- Tail door of a toy carrier, which folds down to the road as a ramp for 50 mm figures.
- Origin: centre of the hinge line, 31.5 mm above the road; x across, y up, z aft.
- Two blocks leave 109 mm between them. Each has a pocket for a 4 mm pin, open at the top, that ends at x ±58.6. The roof goes on after this wall, and a post of it closes each pocket from y 2.15 up. A gutter floor lies at y -2.5.
- Below the hinge a rim has its back face at z 2.5, from y -4 down. It can stop the wall at 120 degrees when the toy is lifted.
- Roof opening: x ±46, up to y 55.5. An edge for a catch at x 11, y 53.5, 12 mm wide, 5.6 mm forward of the hinge.
- The toy also stands on its tail, on the blocks at z 4.3 and on this wall, shut.
- 10 N at most to open. A 50 N hand may press beside the hinge.
- Straight-opening moulds, one per toy, 100,000 a year.

Shut, this wall is the toy's third foot. The lip of its finger tab therefore reaches exactly z 4.3, level with the blocks. Open, the same tab meets the road at 115 degrees and makes a 25 degree ramp, with six low treads.

It is an injection-moulded ABS plate, 1.8 mm thick and 108.4 mm wide, which leaves 0.3 mm at each block. A 4 mm bar along its foot is both barrel and pins, cored by six pockets so that it doesn't sink. A hand near one block puts almost all its 50 N on that pin. At 2.15 mm the stress is then about 17 MPa, and ABS yields at about 40.

Two heels, 8 mm wide, butt on the rim at 120 degrees. Forcing the wall further loads the corners, so a kerb along each side widens toward the hinge and runs into the bar.

A sprung arm in the plate, 28 mm long, carries a barb that laps the roof's edge by 1 mm. Its 45 degree ramp releases at about 5 N.

The model, in build123d:

```python
"""Rear wall. x runs along the hinge, y up the wall, z outward."""

import math
from build123d import *

def tan(degrees):
    return math.tan(math.radians(degrees))


WALL = 1.5
DRAFT = 1.0
LEAN = 2.0  # of the hull's sides
RELIEF = 1.0  # height of raised trim
FLOOR = 16.5
BODY_TAIL = 6
RIM_X = 1.8
RIM_TOP = 27.5
BELT = 53
DECK = 32.5
FIGURE_H = 50  # of the crew
FOOT_PEG_D, FOOT_PEG_H = 3, 2.5  # for the figures' feet
PLATE = 1.8
DOOR_TOP = 89
DOOR_CUT = 8
LAP = 2  # of each wall over the roof's opening
TRIM_W, TRIM_IN = 1.4, 3.5
DOOR_PEG_Z = 66
GRIP_TAB_L, GRIP_TAB_H, GRIP_LIP, GRIP_LIP_T = 32, 8, 2.5, 2  # a finger tab on each wall stands clear of the eave
GATE_X = PLATE + GRIP_LIP
GATE_Z = 31.5
GATE_HALF = 54.2
GATE_PIN_D, GATE_PIN_L = 4, 4  # the barrel runs on as its pins
HEEL_W, HEEL_RUN, HEEL_FOOT = 8, 6, 25.3  # two heels butt against the rim, down to that height
GATE_RIM = 1.7
GATE_STOP_Y = 30
GATE_RIM_FLARE = 2  # each side kerb is so much wider where it joins the barrel
GATE_POCKETS, GATE_POCKET_PITCH, GATE_POCKET_L, GATE_POCKET_SPAN = 6, 14.5, 13, (-0.8, 0.8)
GATE_PANELS, GATE_PANEL_PITCH, GATE_PANEL_FOOT = 3, 35, 14
TREADS, TREAD_PITCH, TREAD_L, GATE_PEG_Y = 6, 7, 44, 36
GATE_OPEN = 120
KEEPER_Z = DECK + FIGURE_H + FOOT_PEG_H
KEEPER_GAP = 0.5
CATCH_Z = KEEPER_Z - KEEPER_GAP  # top of the arm
CATCH_L, CATCH_T, CATCH_DEPTH, CATCH_ROOT = 28, 2.6, 6.5, 12  # from root to barb; thickness; how far it stands in; the rib at its root
CATCH_TRAVEL = 2.4
BARB_X, BARB_W, BARB_H, BARB_RAMP, BARB_LEAD = 11, 8, 1.5, 45, 30  # the ramp holds the wall, the lead shuts it
BARB_NOSE = 1.5  # the lead starts this far under the arm's top, so the nose swings in clear of the keeper
SLIT_L, SLIT_H = 10, 3
PANEL_TOP = CATCH_Z - CATCH_T - CATCH_TRAVEL - 1.5
ROOF_TAIL = BODY_TAIL + (BELT - FLOOR) * tan(LEAN)
KEEPER_BACK = WALL + (KEEPER_Z - BELT) * tan(LEAN)
GATE_KEEPER = ROOF_TAIL - GATE_X + KEEPER_BACK


def box(x0, x1, y0, y1):
    return [(x0, y0), (x1, y0), (x1, y1), (x0, y1)]


def spaced(count, pitch):
    """Even steps about zero."""
    return [(k - (count - 1) / 2) * pitch for k in range(count)]


def figure(plane, points, inset=0, radius=0):
    """A sketch of one outline, moved in by inset, with round corners."""
    with BuildSketch(plane) as sketch:
        Polygon(*points, align=None)
        if inset:
            offset(amount=-inset, kind=Kind.INTERSECTION)
        if radius:
            fillet(sketch.vertices(), radius)
    return sketch.sketch


def tapered(points, z0, z1, lean, inset=0, at=None, radius=0):
    """The two ends of a wall that leans in as it rises. The outline holds at the height at, or else at z0."""
    at = z0 if at is None else at
    return [figure(Plane.XY.offset(z), points, inset + (z - at) * tan(lean), radius) for z in (z0, z1)]


def post(x, y, z0, z1, d, draft=DRAFT, mode=Mode.ADD):
    """A round post or hole, d across at z0, that narrows toward z1."""
    ends = {z0: d / 2, z1: d / 2 - abs(z1 - z0) * tan(draft)}
    low, high = sorted(ends)
    with Locations((x, y, low)):
        if draft:
            Cone(ends[low], ends[high], high - low, align=(Align.CENTER, Align.CENTER, Align.MIN), mode=mode)
        else:
            Cylinder(d / 2, high - low, align=(Align.CENTER, Align.CENTER, Align.MIN), mode=mode)


def turned(u, v, degrees):
    return tuple(Vector(u, v).rotate(Axis.Z, degrees))[:2]


def tail_x(z):
    return BODY_TAIL + (z - FLOOR) * tan(LEAN)


def barb_depths(keeper):
    """How far in from its wall a barb has its foot, crest and tip. The keeper's edge bears on the ramp between foot and crest."""
    foot = keeper - (KEEPER_GAP - 0.1) / tan(BARB_RAMP)
    crest = foot + (BARB_H - 0.1) / tan(BARB_RAMP)
    return foot, crest, crest + 0.3 + (BARB_H + BARB_NOSE) / tan(BARB_LEAD)


def catch(x, y, keeper):
    """A springy arm, cut free in the plate, with its barb at x. The barb clicks behind the keeper, and a pull on the wall cams it out again."""
    root, end, under = x - CATCH_L, x + BARB_W / 2, y - CATCH_T
    foot, crest, tip = barb_depths(keeper)
    slot = [(root, y), (end, y), (end, under), (root, under), (root, under - CATCH_TRAVEL), (end + 2, under - CATCH_TRAVEL), (end + 2, y + SLIT_H), (root, y + SLIT_H)]
    with BuildSketch() as cut:
        Polygon(*slot, align=None)
        fillet(cut.vertices().group_by(Axis.X)[0] + cut.vertices().group_by(Axis.X)[-1], 1)
    extrude(cut.sketch, amount=PLATE, dir=(0, 0, 1), mode=Mode.SUBTRACT)
    loft(tapered(box(root - CATCH_ROOT, end, under, y), 0, -CATCH_DEPTH, -DRAFT), ruled=True)
    with BuildPart() as barb:
        profile = [(under, 0), (under, -tip), (y - BARB_NOSE, -tip), (y + BARB_H, -crest - 0.3), (y + BARB_H, -crest), (y + 0.1, -foot), (y, 0)]
        extrude(figure(Plane.YZ.offset(x), profile), amount=BARB_W / 2, both=True)
        loft(tapered(box(end - BARB_W, end, under, y + SLIT_H), 0, -tip, -DRAFT), ruled=True, mode=Mode.INTERSECT)
    add(barb.part)


def frame(points):
    """Raised trim that follows an outline on a wall's outside."""
    with BuildPart() as trim:
        loft(tapered(points, PLATE, PLATE + RELIEF, 15), ruled=True)
        loft(tapered(points, PLATE, PLATE + RELIEF, -15, TRIM_W + 0.4), ruled=True, mode=Mode.SUBTRACT)
    return trim.part


def grip_tab(x, top):
    """The corners of the finger tab on a wall's top edge, from right to left."""
    half = GRIP_TAB_L / 2
    return [(x + half + GRIP_TAB_H, top), (x + half, top + GRIP_TAB_H), (x - half, top + GRIP_TAB_H), (x - half - GRIP_TAB_H, top)]


def grip_lip(x, top):
    """The rounded lip on the outside of a finger tab."""
    half, edge = GRIP_TAB_L / 2 - 1, top + GRIP_TAB_H - 0.3
    with BuildPart() as lip:
        loft(tapered(box(x - half, x + half, edge - GRIP_LIP_T, edge), PLATE, PLATE + GRIP_LIP, 3, radius=0.8), ruled=True)
        fillet(lip.edges().group_by(Axis.Z)[-1], 0.5)
    return lip.part


def hinge_pins(d, half):
    """A round bar along x, whose chamfered ends are a wall's pins."""
    with BuildPart() as pins:
        Cylinder(d / 2, 2 * half, rotation=(0, 90, 0))
        chamfer(pins.edges().filter_by(GeomType.CIRCLE), 0.3)
    return pins.part


top, catch_y, r = DOOR_TOP - GATE_Z, CATCH_Z - GATE_Z, GATE_PIN_D / 2
right = [(-GATE_HALF, 0), (GATE_HALF, 0), (GATE_HALF, top - DOOR_CUT), (GATE_HALF - DOOR_CUT, top)]
left = [(DOOR_CUT - GATE_HALF, top), (-GATE_HALF, top - DOOR_CUT)]
with BuildPart() as wall:
    loft(tapered([*right, *grip_tab(0, top), *left], 0, PLATE, 3, 0.05, radius=0.6), ruled=True)
    add(grip_lip(0, top))
    add(hinge_pins(GATE_PIN_D, GATE_HALF + GATE_PIN_L))
    # Pockets that core the barrel
    for x in spaced(GATE_POCKETS, GATE_POCKET_PITCH):
        loft(tapered(box(x - GATE_POCKET_L / 2, x + GATE_POCKET_L / 2, *GATE_POCKET_SPAN), r - WALL, -r, DRAFT), ruled=True, mode=Mode.SUBTRACT)
    # A heel beside each pin lies flat on the back of the rim when the wall is right down, so the pins are pushed aft, into their pockets
    root, tip = (turned(z - GATE_Z, GATE_X - RIM_X, -GATE_OPEN) for z in (RIM_TOP + 1, HEEL_FOOT))
    for x in spaced(2, 2 * GATE_HALF - HEEL_W - 1):
        extrude(figure(Plane.YZ.offset(x), [root, tip, (tip[0] + 1, tip[1]), (tip[0] + HEEL_RUN, root[1])]), amount=HEEL_W / 2, both=True)
    # A kerb along the sides and top, with two pads that shut against the roof. It widens toward each heel and runs into the barrel at the pin
    foot = [(x * (GATE_HALF - GATE_RIM_FLARE), -r) for x in (-1, 1)]
    with BuildPart():
        loft(tapered(right + left, 0, -GATE_RIM, -DRAFT, 0.05, radius=0.6), ruled=True)
        loft(tapered(foot + right[2:] + left, 0, -GATE_RIM, DRAFT, TRIM_W), ruled=True, mode=Mode.SUBTRACT)
    lintel = tail_x(DOOR_TOP - LAP) - GATE_X
    for x in (-GATE_STOP_Y, GATE_STOP_Y):
        loft(tapered(box(x - 3, x + 3, top - LAP, top - 0.2), 0, 0.1 - lintel, -DRAFT), ruled=True)
    # Treads and foot pegs inside, three raised panels outside, two vision slits and the catch
    with BuildSketch():
        with Locations((0, top / 2 - 3)):
            with GridLocations(0, TREAD_PITCH, 1, TREADS):
                Rectangle(TREAD_L, TRIM_W)
    extrude(amount=-RELIEF, taper=15)
    for x in (-GATE_PEG_Y, GATE_PEG_Y):
        post(x, DOOR_PEG_Z - GATE_Z, 0, -FOOT_PEG_H, FOOT_PEG_D)
    for x in spaced(GATE_PANELS, GATE_PANEL_PITCH):
        half = (GATE_PANEL_PITCH - TRIM_IN) / 2
        add(frame(box(x - half, x + half, GATE_PANEL_FOOT, PANEL_TOP - GATE_Z)))
    for x in (-GATE_PANEL_PITCH, GATE_PANEL_PITCH):
        extrude(figure(Plane.XY, box(x - SLIT_L / 2, x + SLIT_L / 2, catch_y - SLIT_H, catch_y), radius=1), amount=PLATE, mode=Mode.SUBTRACT)
    catch(BARB_X, catch_y, GATE_KEEPER)

result = wall.part
```
